This shaft carries a scanning mirror at the front of a magnet rotor. Distances are forward from the magnet's front face, in mm.

- Magnet: diameter 4.98. Half of its front face is cut back by 1.0, as far as a straight edge 0.02 past the axis. The mirror's angle is set from that edge.
- A glued sleeve, bore 5, reaches 1.5 forward over magnet and shaft.
- Bearing 683 (bore 3, inner ring 4.3 outside) lies from 2.2 to 5.2. Its inner ring is pressed on from the front and needs a stop behind it.
- A mirror holder, bore 3, is glued on from 7.6 forward. The mirror's root begins at 13.3.
- A stop pin, diameter 1, crosses the axis at 8.1, parallel to the magnet's edge. It also sets the holder's angle.
- Torque: 0.007 N·m at most, reversing.
- It sits in the magnet's field and should not disturb it.
- 2,000 a year.

Mirror angle and true running decide this part. Stainless 303 hardly disturbs the field and turns to fine tolerances.

At the rear, a 4.98 mm head fits the sleeve with 0.01 mm of glue all round. A half-round key, 0.8 mm long, stands in the magnet's 1.0 mm recess. Its flat clears the magnet's edge by 0.02 mm, so the glue can set with the shaft turned by up to 0.02 / 2.49 = 0.008 rad, or 0.5°, either way. The spare 0.2 mm lets the other halves of the faces meet.

A 4 mm collar stops the bearing. It is smaller than the 4.3 mm inner ring, so it touches nothing that stands still. The journal is 3.005 mm, a light press. In front of it the shaft drops to 2.96 mm, which lets the bearing slide on and leaves glue room in the holder. The end stops 1.2 mm short of the mirror.

The 1.05 mm cross hole for the pin is drilled square to the axis, parallel to the key's flat. Its 0.05 mm of play lets the pin slant by 0.05 / 2.96 = 0.017 rad, or 1.0°. Both errors are taken out by turning the motor in its clamp until the mirror stands true. The plain shaft sees 16 × 7 / (π × 2.96³) = 1.4 MPa. Even four times that at the hole is low.

CAD program (CadQuery, mm):

```python
"""Galvo output shaft, along z. Forward is -z; the magnet's front face lies at z = 6.8 (MAGNET_Z)."""

import cadquery as cq

B683 = (3, 7, 3, 4.3)
GALVO_LIP = 1
GALVO_BEARING_ZS = (1.6, 21)
GALVO_ROOM = GALVO_BEARING_ZS[0] + B683[2]
GLUE_PLAY, ROTOR_PLAY = 0.04, 0.02  # the rotor's glue sets with this journal and that of the rotor's rear shaft in one V-block
SHAFT_D = 3
SHAFT_JOURNAL = 3.005
SHAFT_COLLAR = 4
SHAFT_OUT = 5.3
SHAFT_CHAMFER = 0.2
MAGNET_D = 5
MAGNET_Z = 6.8
MAGNET_L = 12
MAGNET_KEY = 0.8
SHAFT_HEAD = 1.5
SLEEVE_Z = (MAGNET_Z - SHAFT_HEAD, MAGNET_Z + MAGNET_L + SHAFT_HEAD)
STOP_PIN_Z = -1.3
STOP_PIN_HOLE = 1.05


def barrel(d, z0, z1):
    return cq.Workplane("XY", origin=(0, 0, z0)).circle(d / 2).extrude(z1 - z0)


key = cq.Workplane("XY", origin=(0, -MAGNET_D / 2, MAGNET_Z)).rect(2 * MAGNET_D, MAGNET_D).extrude(MAGNET_KEY)
stop_pin_hole = (
    cq.Workplane("YZ", origin=(0, 0, STOP_PIN_Z)).circle(STOP_PIN_HOLE / 2).extrude(SHAFT_D / 2, both=True)
)

shaft = (
    barrel(SHAFT_D - GLUE_PLAY, -SHAFT_OUT, GALVO_ROOM)
    .faces("<Z")
    .edges()
    .chamfer(SHAFT_CHAMFER)
    .union(barrel(SHAFT_JOURNAL, GALVO_LIP, GALVO_ROOM))  # m5 for bearing 683
    .union(barrel(SHAFT_COLLAR, GALVO_ROOM, MAGNET_Z))
    .union(barrel(MAGNET_D - ROTOR_PLAY, SLEEVE_Z[0], MAGNET_Z + MAGNET_KEY))
    .cut(key)  # key for the magnet
    .cut(stop_pin_hole)
)

result = shaft
```
